- Fairing on the inlet side of a flooded underwater thruster; 1,920 a year.
- Datum: the end face of the thruster's hub, 41.2 mm across.
- Two pilot holes for 2.9 × 13 tapping screws lie 15 mm to each side of the axis. Their heads are 5.5 mm across.
- A shaft end and collar, 11 mm across, turn inside and reach 8 mm beyond the hub's face.
- Half the thrusters hang nose down. The rest lie level, always with the same side up, a quarter turn from the screws.
- The inside floods: no air may stay trapped, at 300 m or at the surface.
- Water flows past at about 4 m/s, and driftwood and hulls strike it.

At 1,920 a year a drafted shell suits injection moulding, and polycarbonate takes the knocks. The cone is 37 mm long with a bowed outline that meets the hub flush, and its 2.2 mm wall keeps the moulding even. It leaves the shaft end well clear.

The screws sit at the bottom of two wells, so their heads stay out of the flow. Each well is 6.2 mm wide at its floor and opens outwards, which gives the mould its draft. The floor is 3 mm thick and leaves 10 mm of screw in the hub.

Air gathers at the highest point. Nose down, that is the joint with the hub; lying level, it is the upper side. A notch 4 mm wide and 2.5 mm deep, on the upper side at the joint, serves both. Five 2 mm holes on the opposite side let water in. They lie across the mould's pull, so they are drilled afterwards.

The wells need vents of their own. Nose down they are cups with their mouths below, and without a vent each would keep a pocket of air about 16 mm high under its floor. So each well has a 2 mm hole straight out through the cone's wall, drilled with the other five. It is centred 3.9 mm from the hub's face and cuts 0.1 mm into the well's floor, so that no air stays above it. The screw's head leaves a gap of 0.35 mm all round, through which the air reaches the hole.

The model, in CadQuery:

```python
"""Nose cone. The hub's end face lies at z = -12 and the tip points to -z; +x is the upper side when the thruster lies level."""

from math import cos, radians, sin
import cadquery as cq

SIDES = (1, -1)  # either side of the axis
CLEAR = {2: 2.4, 2.5: 2.9, 3: 3.4, 4: 4.5, 5: 5.5, 6: 6.6, 10: 10.2, 24: 24.2}  # clearance holes
SHELL = 2.2
HUB_R = 20.6
HUB_Z = -12
NOSE_KNEE_Z = -20
NOSE_TIP = -49
NOSE_BOW = 5.4
NOSE_SCREW_R = 15
NOSE_FLOOR = 3
WELL_D = 6.2
NOSE_BLEED = (4, 2.5)
VENT_D, VENT_Z, VENT_ANGLES = 2, -24, (154, 167, 180, 193, 206)


def polar(r, angle):
    return r * cos(radians(angle)), r * sin(radians(angle))


NOSE_SCREWS = [(0, s * NOSE_SCREW_R) for s in SIDES]


def nose_body(wall):
    """The nose's outline, so far under its skin, revolved about z."""
    return (
        cq.Workplane("XZ")
        .moveTo(0, HUB_Z)
        .lineTo(0, NOSE_TIP + wall)
        .sagittaArc((HUB_R - wall - 0.2, NOSE_KNEE_Z), 0.4 * wall / SHELL - NOSE_BOW)
        .lineTo(HUB_R - wall, HUB_Z)
        .close()
        .revolve(360, (0, 0, 0), (0, 1, 0))
    )


def nose_notch():
    """It lets the last air out of the nose cone."""
    r, low = NOSE_BLEED[0] / 2, HUB_Z - NOSE_BLEED[1]
    return (
        cq.Workplane("YZ")
        .workplane(offset=HUB_R - 2 * SHELL)
        .polyline([(-r - 0.1, HUB_Z), (-r, low), (r, low), (r + 0.1, HUB_Z)])
        .close()
        .extrude(3 * SHELL)
        .edges("|X")
        .edges("<Z")
        .fillet(1)
    )


def screw_cones(bottom_r, top_r, top):
    """A cone at each screw, from the tip's height up to top."""
    cone = cq.Solid.makeCone(bottom_r, top_r, top - NOSE_TIP)
    return cq.Workplane("XY", origin=(0, 0, NOSE_TIP)).pushPoints(NOSE_SCREWS).eachpoint(cone)


VENTS = [((*polar(HUB_R, a), VENT_Z), (*polar(1, a), 0)) for a in VENT_ANGLES]
VENTS += [((0, s * HUB_R, HUB_Z - NOSE_FLOOR + 0.1 - VENT_D / 2), (0, s, 0)) for s in SIDES]  # one lets the air out of each screw's well; it cuts 0.1 into the floor
as_moulded = False

floor = HUB_Z - NOSE_FLOOR
room = nose_body(SHELL).cut(screw_cones(WELL_D / 2 + 2.6, WELL_D / 2 + 1.5, HUB_Z))
screw_holes = (
    cq.Workplane("XY", origin=(0, 0, floor))
    .pushPoints(NOSE_SCREWS)
    .circle(CLEAR[3] / 2)
    .extrude(NOSE_FLOOR)
)
nose = (
    nose_body(0)
    .cut(room)
    .cut(screw_cones(WELL_D / 2 + 0.4, WELL_D / 2, floor))  # wells for the two screws
    .cut(screw_holes)
    .cut(nose_notch())
)
if not as_moulded:
    for at, way in VENTS:
        nose = nose.cut(cq.Workplane(cq.Plane(origin=at, normal=way)).circle(VENT_D / 2).extrude(-2 * SHELL))

result = nose
```
